This is the goods container of a sidewalk delivery robot. It stands on a metal deck and is taken out rearward for repair.

Datum: deck surface, container centre.

- Holds 25 kg, at least 60 litres, at least 250 mm deep
- Side frames 250 mm either side of centre, with screw heads that stand up to 3.5 mm inward; a gutter overhead at 293 mm
- Front stops: two feet 263 mm ahead, up to 17 mm high, and a rubber buffer 265 mm ahead at 247 mm height
- Rear: two rubber buffers 264 mm behind, 205 mm either side, at 122 mm height; a frame 289 mm behind
- Screw heads stand up to 2.8 mm above the deck
- A 3 mm divider sheet stands crosswise at the centre and lifts out upward
- Rinsed in place; the deck has a 24 mm hole 130 mm behind centre and 175 mm to one side
- A silicone bung for a 12 mm hole closes the drain
- 1,000 a year

Food spills and rinsing ask for a seamless tub in a material that washes clean, so I mould it in polypropylene. The mould also forms the divider's grooves and the runners, which a welded sheet box would need as extra pieces.

Inside it is 520 x 468 mm at the floor and 286 mm deep: about 70 litres. Walls are 2.5 mm with 0.75 degrees of draft, so it widens upward and releases from the mould. At the grooves it comes within about 4 mm of the side frames, and it passes their screw heads by about 1 mm as it slides out.

Five lengthwise runners, 3 mm high, carry the floor over the screw heads and let the box slide. Under a heavy parcel the floor sags between them: after 0.2 mm it rests on the highest screw heads, and elsewhere after 3 mm on the deck.

The grooves start 8 mm above the floor, so water passes under the divider to the 12 mm drain. For the 3 mm sheet they are 3.6 mm wide at their foot, but the draft widens them to about 11 mm at the rim, so the divider's top can lean about 4 mm either way. A lip at the rear rim, 200 mm wide, gives the fingers a grip.

The model, in CadQuery:

```python
"""Cargo box. It is rinsed in place through its drain, and slides out rearward once the frame behind it is off.
The origin is at the underside of its floor, 3 mm above the deck, and x points rearward."""

import cadquery as cq

BOX_SIZE = (520, 468, 286)
BOX_WALL = 2.5
BOX_DRAFT = 0.75
BOX_RUNNER = 3
BOX_GROOVE, GROOVE_FOOT, BOX_DRAIN, BUNG_D = (3.6, 5.5), 8, (130, 175), 12  # the divider stands clear of the floor, so that all of it drains


def rounded(width, height, radius):
    return cq.Sketch().rect(width, height).vertices().fillet(radius)


def box_form(inset):
    """From the underside of the floor. With inset = BOX_WALL it is the cargo space."""
    grow = BOX_WALL - inset
    form = (
        cq.Workplane("XY", origin=(0, 0, inset))
        .placeSketch(rounded(BOX_SIZE[0] + 2 * grow, BOX_SIZE[1] + 2 * grow, 14 + grow))
        .extrude(BOX_SIZE[2] + BOX_WALL, taper=-BOX_DRAFT)
        .faces("<Z")
        .edges()
        .fillet(4 + grow)
    )
    grooves = (  # for the divider
        cq.Workplane("XY", origin=(0, 0, inset + GROOVE_FOOT))
        .placeSketch(rounded(BOX_GROOVE[0] + 2 * grow, BOX_SIZE[1] + 2 * (BOX_GROOVE[1] + grow), 0.8 + grow))
        .extrude(BOX_SIZE[2] + BOX_WALL - GROOVE_FOOT, taper=-BOX_DRAFT)
    )
    return form.union(grooves)


BOX_TOP = BOX_SIZE[2] + BOX_WALL
BOX_RUNNERS_Y = (-200, -50, 0, 50, 200)

length = BOX_SIZE[0]
part = box_form(0).cut(box_form(BOX_WALL))
for y in BOX_RUNNERS_Y:
    runner = cq.Workplane("XY", origin=(0, y, 0)).placeSketch(rounded(length - 14, 2.4, 1)).extrude(-BOX_RUNNER)
    part = part.union(runner)

grip = (
    cq.Workplane("XY", origin=(length / 2 + 10, 0, BOX_TOP))
    .placeSketch(rounded(11, 200, 3))
    .extrude(-BOX_WALL)
)
drain = cq.Workplane("XY").pushPoints([BOX_DRAIN]).circle(BUNG_D / 2).extrude(BOX_WALL)

result = part.union(grip).cut(drain)
```
